Turning this screw sets how far an 8 mm steel ball can travel in a pressure pilot: the ball stops and seals on its inner end, on a 5 mm circle, 0.35 mm from rest as set. Distances run outward from the resting ball's centre. The body offers a 10 mm bore from 0.3 to 11.7 mm, where air at 250 psi must be sealed off, and an 11/16-32 thread from 13.9 to 22.2 mm, with a 4 mm locknut on its end face. Inside runs a 3.2 mm stem with a 7 mm collar at 12.9 to 14.4 mm, which moves out 3.6 mm; 9 mm² of air must pass the stem and more the collar. A 1/2-32 screw with an 11.4 mm plain nose, 3.5 mm long, enters from outside to 23.9 mm and must bottom 2.6 mm further in. Its own 3.2 mm locknut bears on this part's outer face, and its head starts at 44.4 mm. We need 30,000 a year.

It is a hollow screw with a hexagon, so it is turned from 3/4 inch C360 bar. The seat is a cone tangent to the ball at 5 mm, leading into a 4.7 mm hole that leaves 9.3 mm² round the stem. An 8.3 mm bore then gives 15.6 mm² round the collar and still keeps it near the axis.

That bore leaves only 0.8 mm of wall in the 9.92 mm nose. It therefore starts behind the O-ring groove, where the air is no longer under pressure. The groove is 7.6 mm across and 2 mm wide, and squeezes a 1.5 mm ring by 20 % in the body's bore.

The outer counterbore is 15.2 mm deep, and its floor is the inner screw's stop. The tapped part ends 1.3 mm short of that floor, and the inner screw's plain nose can enter the rest. A 2 mm relief under the 4.5 mm head lets the outer thread finish cleanly.

The model, in CadQuery:

```python
"""Differential screw. z = 0 is the face that holds the upper seat."""

from math import cos, radians, sqrt, tan
import cadquery as cq

DIFF_THREAD = 17.46
SET_THREAD = 12.7
EDGE, START, DRILL_POINT = 0.3, 0.7, tan(radians(31))  # edge break, thread chamfer, cone of a 118 degree drill
HEX_CORNERS, HEX_CHAMFER = 1.13, 20  # across the skimmed corners, as a multiple of the flats; angle
GROOVE_W = 2
BALL_D = 8
UPPER_SEAT = 5
SEAT_BAND = 0.3  # each seat is a cone this wide, tangent to the ball and coined with a ball before setting
DIFF_L, DIFF_HEX, DIFF_HEAD, DIFF_NECK, NECK_L = 33.2, 19.05, 4.5, 16.2, 2
NOSE_D = 9.92
NOSE_L = 11.3
NOSE_GROOVE = 7.6
NOSE_GROOVE_Z = 3.5
SET_CORE, SET_CORE_DEPTH, SET_TAP = 11.9, 15.2, 13.9  # its floor stops the pressure screw at 250 psi
COLLAR_BORE, COLLAR_BORE_DEPTH = 8.3, 25  # steadies the stem's collar and the spring, and lets the air pass them freely
UPPER_CONE_H = SEAT_BAND * UPPER_SEAT / sqrt(BALL_D**2 - UPPER_SEAT**2)


def turned(*points):
    """A round feature from half its section: (diameter, place along the axis), closed on the axis."""
    outline = [(0, points[0][1]), *[(d / 2, z) for d, z in points], (0, points[-1][1])]
    return cq.Workplane("XZ").polyline(outline).close().revolve(360, (0, 0, 0), (0, 1, 0))


def hexagon(flats, z0, z1, skimmed=HEX_CORNERS):
    """A hexagon with its corners skimmed, and chamfered on both faces."""
    corners = flats * skimmed
    drop = (corners - flats + EDGE) / 2 * tan(radians(HEX_CHAMFER))
    outline = turned((flats - EDGE, z0), (corners, z0 + drop), (corners, z1 - drop), (flats - EDGE, z1))
    return (
        cq.Workplane("XY", origin=(0, 0, z0))
        .polygon(6, flats / cos(radians(30)))
        .extrude(z1 - z0)
        .intersect(outline)
    )


head, floor, bore_end, seat_hole = DIFF_L - DIFF_HEAD, DIFF_L - SET_CORE_DEPTH, DIFF_L - COLLAR_BORE_DEPTH, UPPER_SEAT - SEAT_BAND

# nose, then the thread from its chamfered tip to the end of its relief
shank = turned(
    (NOSE_D - 2 * EDGE, 0),
    (NOSE_D, EDGE),
    (NOSE_D, NOSE_L),
    (DIFF_THREAD - 2 * START, NOSE_L),
    (DIFF_THREAD, NOSE_L + START),
    (DIFF_THREAD, head - NECK_L),
    (DIFF_NECK, head - NECK_L),
    (DIFF_NECK, head),
)

groove = (
    cq.Workplane("XY", origin=(0, 0, NOSE_GROOVE_Z))
    .circle(NOSE_D)
    .circle(NOSE_GROOVE / 2)
    .extrude(GROOVE_W)
)

bore = turned(
    (UPPER_SEAT + SEAT_BAND, 0),
    (seat_hole, UPPER_CONE_H),
    (seat_hole, bore_end - (COLLAR_BORE - seat_hole) / 2 * DRILL_POINT),
    (COLLAR_BORE, bore_end),
    (COLLAR_BORE, floor - START),
    (COLLAR_BORE + 2 * START, floor),
    (SET_CORE, floor),
    (SET_CORE, DIFF_L - SET_TAP),
    (SET_THREAD, DIFF_L - SET_TAP),
    (SET_THREAD, DIFF_L),
)

result = hexagon(DIFF_HEX, head, DIFF_L).union(shank).cut(groove).cut(bore)
```
